Please draw the small block that stands between a clamping bolt and the tube it locks. The tube is 15 mm outside, powder coated, and slides past the block when the bolt is slack. The bolt is M6 with a plain end, at right angles to the tube, and reaches the block through a nut whose face is 13.1 mm from the tube's axis.

The pocket is 12.2 mm wide along the bolt's cross direction and runs from 4.5 to 13.1 mm from the tube's axis. Along the tube it is closed at one end, 6.2 mm from the bolt's axis, and open at the other. The user's 0.5 N m gives about 420 N on the block. The tube's paint must survive and the block must not fall into the tube's path. 30,000 a year.

A steel bolt end would cut the paint and dent a thin tube, so the block spreads its force. Glass-filled PA6 is softer than the steel tube and stiff enough not to flow under the bolt.

The block is 12 mm square, which leaves 0.2 mm in the pocket. Its front is hollowed to the tube's 15 mm and wraps 1.2 mm round it, so it can't turn or slip across. Spread over that face, 420 N is about 4 MPa.

The bolt's end sits in a 6.6 mm socket, 3 mm deep, which keeps the block centred and stops the sliding tube from carrying it out at the pocket's open end. One turn is enough to slacken the bolt; at three turns it leaves the socket. Under it are 2 mm of plastic. There the pressure is 420 N on 28 mm², or 15 MPa, without a steel pad; wear at this spot is to be watched.

The back is 12.5 mm from the tube's axis, so the block can retreat 0.6 mm when the bolt is slack. The pocket reaches 3 mm into the tube's path, and with the tube out the block can drop in there. On assembly, hold the pocket undermost, lay the block in and pass the tube through before the bolt is screwed in; from then on the tube itself holds the block back.

The model, in FreeCAD:

```python
"""Boom shoe."""

import math

import FreeCAD as App
import Part
from FreeCAD import Vector

CORE_DRAFT = 1
M6 = 6
BOOM_D = 15
BOOM_SHOE_BACK = 12.5
SHOE_W = 12
SHOE_WRAP = 1.2
SHOE_FLOOR = 2
CORNER_R = 1

tube_d = BOOM_D
back = BOOM_SHOE_BACK

front = tube_d / 2 - SHOE_WRAP

# A drafted block with round corners
half = SHOE_W / 2
half_back = half - (back - front) * math.tan(math.radians(CORE_DRAFT))
flat = half - CORNER_R  # the corner axes lie at +-flat in y and z

origin = Vector(0, 0, 0)
x_axis = Vector(1, 0, 0)

slab = Part.Face(Part.makePolygon([
    Vector(front, -half, -flat),
    Vector(back, -half_back, -flat),
    Vector(back, half_back, -flat),
    Vector(front, half, -flat),
    Vector(front, -half, -flat),
])).extrude(Vector(0, 0, 2 * flat))

corner = Part.Face(Part.makePolygon([
    Vector(front, flat, flat),
    Vector(back, flat, flat),
    Vector(back, half_back, flat),
    Vector(front, half, flat),
    Vector(front, flat, flat),
])).revolve(Vector(0, flat, flat), x_axis, 90)

pieces = [slab.rotated(origin, x_axis, 90)]
pieces += [corner.rotated(origin, x_axis, 90 * i) for i in range(4)]
pad = slab.multiFuse(pieces).removeSplitter()

tube = Part.makeCylinder(tube_d / 2, 2 * SHOE_W, Vector(0, 0, -SHOE_W))

# A drafted core pin that stands on the back
pin_r = (M6 + 0.6) / 2
pin_h = back - tube_d / 2 - SHOE_FLOOR
pin = Part.makeCone(
    pin_r,
    pin_r - pin_h * math.tan(math.radians(2)),
    pin_h,
    Vector(back, 0, 0),
    Vector(-1, 0, 0),
)

result = pad.cut(tube).cut(pin)
Part.show(result)
```
